Wire shelves in a bottle fridge lie on clips that staff can move up and down. Four of these uprights, two on each side wall, carry the clips.

Datum: the wall's surface and the lower fixing.
- Two M4 standoffs, 330 mm apart vertically, end 7.9 mm off the wall.
- A clip's tongue is 7.4 mm wide and 1 mm thick. It enters an opening, drops 5 mm behind its lower edge, and has 2 mm of depth there for the upright's face. A toe of the same width enters the next opening, 15 mm lower.
- The clip's wings bear on a flat face 16 mm wide, down to 14 mm below the lower edge of the tongue's opening.
- Clip positions are wanted over 250 mm of height.
- Worst load: 100 N down on one clip, 8.2 mm in front of the face: 6.1 mm with the shelf centred, and 2.1 mm more once it has slid across.
- The shelf's side passes 11 mm off the wall.
- Over the rear of the shelves lies a panel, 311 mm above the lower fixing. A shelf's top is 12 mm above the lower edge of the tongue's opening, and the shelf must rise 6 mm to pass the rear clips.
- Cold, damp, wiped with detergent; 12,000 a year.

At 12,000 a year a compound die pays: it pierces and blanks 1 mm DC01 steel, which is then folded into a channel and powder coated against damp.

The channel is 20 mm wide, 8.9 mm deep and 348 mm long. Its face rests on the standoffs while its two edges touch the wall, so tightening a screw can't bow it. It stays 2 mm clear of a centred shelf.

Twenty-one slots at 15 mm pitch match tongue and toe. The lowest can take only a toe, and the panel keeps a shelf out of the top two, which leaves 18 positions over 255 mm. Each is 8 mm wide, which leaves 0.6 mm for the coat and play, and 10 mm high, so the tongue can enter before it drops. That leaves webs 5 mm high.

A clip's 100 N acts 8.2 mm out, and the tongue holds about 10 mm above the wings' foot, which pulls on the web with about 82 N. Over its 8 mm span this gives 82 x 8 / 8 = 82 N mm, or 98 MPa in a section of 5 x 1 mm; the 100 N down adds 24 MPa, which makes 122 MPa. DC01 yields at 140 MPa or more.

The model, in CadQuery:

```python
"""Rail. x = 0 is the wall's surface; z = 0 is the rail's lower end, 9 mm below the lower fixing."""

import cadquery as cq

SKIN = 0.6
BRACKET = 1
CHASSIS = 1.5
M4_CLEAR = 4.5
RAIL_STANDOFF = 10
BACKED = SKIN + CHASSIS  # the wall's sheet and a strip behind it, which take up this much of a standoff's length
RAIL_L = 348
RAIL_W = 20
RAIL_DEPTH = RAIL_STANDOFF - BACKED + BRACKET
SLOTS, SLOT_Z, SLOT_PITCH, SLOT_SIZE, RAIL_HOLE_Z = 21, 24, 15, (8, 10), (9, 339)

channel = (
    cq.Workplane("XY")
    .box(RAIL_DEPTH - BRACKET, RAIL_W - 2 * BRACKET, RAIL_L, centered=(False, True, False))
    .edges("|Z and >X")
    .fillet(BRACKET)
)
slots = (
    cq.Workplane("YZ")
    .pushPoints([(0, SLOT_Z + k * SLOT_PITCH) for k in range(SLOTS)])
    .rect(*SLOT_SIZE)
    .extrude(RAIL_DEPTH)
    .edges("|X")
    .fillet(0.5)
)
holes = (
    cq.Workplane("YZ")
    .pushPoints([(0, z) for z in RAIL_HOLE_Z])
    .circle(M4_CLEAR / 2)
    .extrude(RAIL_DEPTH)
)

rail = (
    cq.Workplane("XY")
    .box(RAIL_DEPTH, RAIL_W, RAIL_L, centered=(False, True, False))
    .edges("|Z and >X")
    .fillet(2 * BRACKET)
    .cut(channel)
    .cut(slots)
    .cut(holes)
)

result = rail
```
